This is the toothed wheel of the last gear stage that turns a robot's forearm.

- Pinion: module 5, 22 teeth, 20°, 48 mm wide, at 205 mm between centres. Its centre can be shifted to take up to 0.29 mm out of the backlash.
- Ratio 60 : 22.
- Torque at the wheel: 2,320 Nm continuous, 5,800 Nm peak, both ways.
- Hub, measured from its end face: a spigot of 169.97 mm, 20 mm long, then a flange 250 mm wide and 23 mm thick with fourteen M12 threads on a 220 mm circle.
- Room: 320 mm wide, 55 mm long from the hub's end face, and 23 mm more in front of that face for the screws' heads, in an oil bath.
- The shop can harden, grind bores and lap gears in pairs, but can't grind tooth flanks.
- 400 a year.

At peak torque the teeth carry 5,800 / 0.15 = 38.7 kN. Over a 45 mm width that is 38,700 / (45 x 5) = 172 MPa before the tooth-form factor, which calls for hardened teeth. The wheel is turned from 16MnCr5, hobbed and case-hardened. With 60 teeth, plain flanks would run right down to the root circle and meet it in sharp corners, which would weaken the teeth and could crack in the quench. The hob therefore rounds the roots, with a tip radius of 1.9 mm.

Hardening distorts it and the flanks can't be ground. Each tooth is therefore cut 0.1 mm thin, and the wheel is lapped with its pinion. The pinion's shift then closes the backlash. The bore and the seat for the hub are ground true to the teeth.

The wheel is only a rim. A 20 mm web sits on the spigot and takes fourteen 13.5 mm holes. Behind it a 254 mm recess swallows the hub's flange, so the flange stays within the tooth width. Almost 17 mm of steel remains under the teeth. The recess' inside corner has a 1.5 mm bevel, as a sharp one could crack in the quench.

CAD program (FreeCAD, mm):

```python
"""Forearm wheel. A hardened rim with ground bore and seat. It is lapped with its pinion, as the shop has no machine to grind flanks"""

import FreeCAD as App
import Part
from FreeCAD import Vector
import math


def polar(radius, angle, level=0):
    return Vector(radius * math.cos(math.radians(angle)), radius * math.sin(math.radians(angle)), level)


def bolt_circle(d, count):
    return [polar(d / 2, 360 * k / count) for k in range(count)]


CLEAR = 13.5  # M12
MODULE, TEETH, WIDTH, BORE = 5, 60, 45, 170
THINNED = 0.02  # teeth are thinned by this share of the module
HUB_FLANGE = (250, 20)  # diameter, thickness
HUB_POINTS = bolt_circle(220, 14)


def arc(*points):
    return Part.Arc(*points).toShape()


def teeth():
    """An involute outline with a tooth on +x."""
    pitch = MODULE * TEETH / 2
    base, tip, root = pitch * math.cos(math.radians(20)), pitch + MODULE, pitch - 1.25 * MODULE

    def half(radius):
        roll = [math.acos(min(base / r, 1)) for r in (pitch, radius)]
        return math.degrees((math.pi / 2 - THINNED) / TEETH + math.tan(roll[0]) - roll[0] - math.tan(roll[1]) + roll[1])

    start = max(base, root + 0.29 * MODULE)  # the flank ends at the base circle or at the fillet, whichever is further out
    foot = math.degrees(0.38 * MODULE / root)  # the fillet that the hob leaves
    arcs = 3
    radii = [start + (tip - start) * (k / 2 / arcs) ** 2 for k in range(2 * arcs + 1)]

    # one flank from root to tip, as (radius, angle from the middle of the tooth)
    flank = [(root, half(start) + foot), (root + 0.275 * (start - root), half(start) + 0.36 * foot)]
    flank += [(r, half(r)) for r in radii]

    edges = []
    step = 360 / TEETH
    for k in range(TEETH):
        middle = k * step
        rising = [polar(r, middle - a) for r, a in flank]
        falling = [polar(r, middle + a) for r, a in reversed(flank)]
        edges += [arc(*rising[n:n + 3]) for n in range(0, len(flank) - 1, 2)]
        edges.append(arc(rising[-1], polar(tip, middle), falling[0]))
        edges += [arc(*falling[n:n + 3]) for n in range(0, len(flank) - 1, 2)]
        edges.append(arc(falling[-1], polar(root, middle + step / 2), polar(root, middle + step - half(start) - foot)))
    return Part.Face(Part.Wire(edges))


def rim_bore(edge=0.5, bevel=1.5):
    """The bore, with a recess for the hub's flange.

    The recess has its inside corner bevelled, lest it crack in the quench."""
    r, recess, seat = BORE / 2, HUB_FLANGE[0] / 2 + 2, HUB_FLANGE[1]
    profile = [
        (0, 0),
        (r + edge, 0),
        (r, edge),
        (r, seat - edge),
        (r + edge, seat),
        (recess - bevel, seat),
        (recess, seat + bevel),
        (recess, WIDTH - edge),
        (recess + edge, WIDTH),
        (0, WIDTH),
        (0, 0),
    ]
    face = Part.Face(Part.makePolygon([Vector(x, 0, z) for x, z in profile]))
    return face.revolve(Vector(0, 0, 0), Vector(0, 0, 1), 360)


wheel = teeth().extrude(Vector(0, 0, WIDTH))
wheel = wheel.cut(rim_bore())
wheel = wheel.cut([Part.makeCylinder(CLEAR / 2, WIDTH, at) for at in HUB_POINTS])

result = wheel
Part.show(result)
```
